- One of four feet on which a drone lands, and on which its dock then pushes it lengthways into its charging place.
- Datum: the foot's middle on the drone's flat belly; x is the way it slides.
- The belly must end up 3 mm above the pad, for the charging coil's sake. It is flat for 5.5 mm to the outer side.
- Pad: smooth ASA, with vent slots 6 mm long in x at 9 mm pitch, over which the foot slides, up to 70 mm.
- The drone weighs 1.61 kg, and the push should stay near 5 N for all four feet. A hard landing at 3 g may come down on one foot: 47 N.
- 16,000 a year; wet, dusty, -25 to 45 °C.

Sliding decides this part. Nylon, PA6, is hard and wears well; with friction near 0.3 on ASA the whole drone needs 1.61 × 9.81 × 0.3 = 4.7 N. It is a small solid moulding, bonded to the belly.

The height is the 3 mm asked for. The top measures 24 × 9 mm, for the adhesive. Both ends slope in by 3.6 mm over the height, like a sledge, so the foot climbs over a slot's edge or a grain of dirt instead of catching.

That leaves a sole 16.8 mm long. It bridges a 6 mm slot and always rests on a bar. The long lower edges are bevelled by 1 mm, so the sole is 7 mm wide. A hard landing on one foot presses with 47 / (16.8 × 7) = 0.4 MPa.

CAD program (FreeCAD, mm):

```python
"""Landing foot."""

import FreeCAD as App
import Part
from FreeCAD import Vector

LEAN = 0.01  # half the draft of the long sides, mm a mm
BELLY_Z = 3
SKID_L, SKID_W = 24, 9

# Cross-section: drafted long sides that turn to 45 degrees near the belly
knee_z = -2 / (1 - 2 * LEAN)
top_y = SKID_W / 2
knee_y = top_y + 2 * LEAN * knee_z
belly_y = top_y + 2 - BELLY_Z
section = Part.makePolygon([
    Vector(-SKID_L, -top_y, 0),
    Vector(-SKID_L, -knee_y, knee_z),
    Vector(-SKID_L, -belly_y, -BELLY_Z),
    Vector(-SKID_L, belly_y, -BELLY_Z),
    Vector(-SKID_L, knee_y, knee_z),
    Vector(-SKID_L, top_y, 0),
    Vector(-SKID_L, -top_y, 0),
])
core = Part.Face(section).extrude(Vector(2 * SKID_L, 0, 0))

# Side view: sloping ends
top_x = SKID_L / 2
belly_x = top_x - 1.2 * BELLY_Z
side_view = Part.makePolygon([
    Vector(-top_x, -SKID_W, 0),
    Vector(-belly_x, -SKID_W, -BELLY_Z),
    Vector(belly_x, -SKID_W, -BELLY_Z),
    Vector(top_x, -SKID_W, 0),
    Vector(-top_x, -SKID_W, 0),
])
ends = Part.Face(side_view).extrude(Vector(0, 2 * SKID_W, 0))

result = core.common(ends).removeSplitter()
Part.show(result)
```
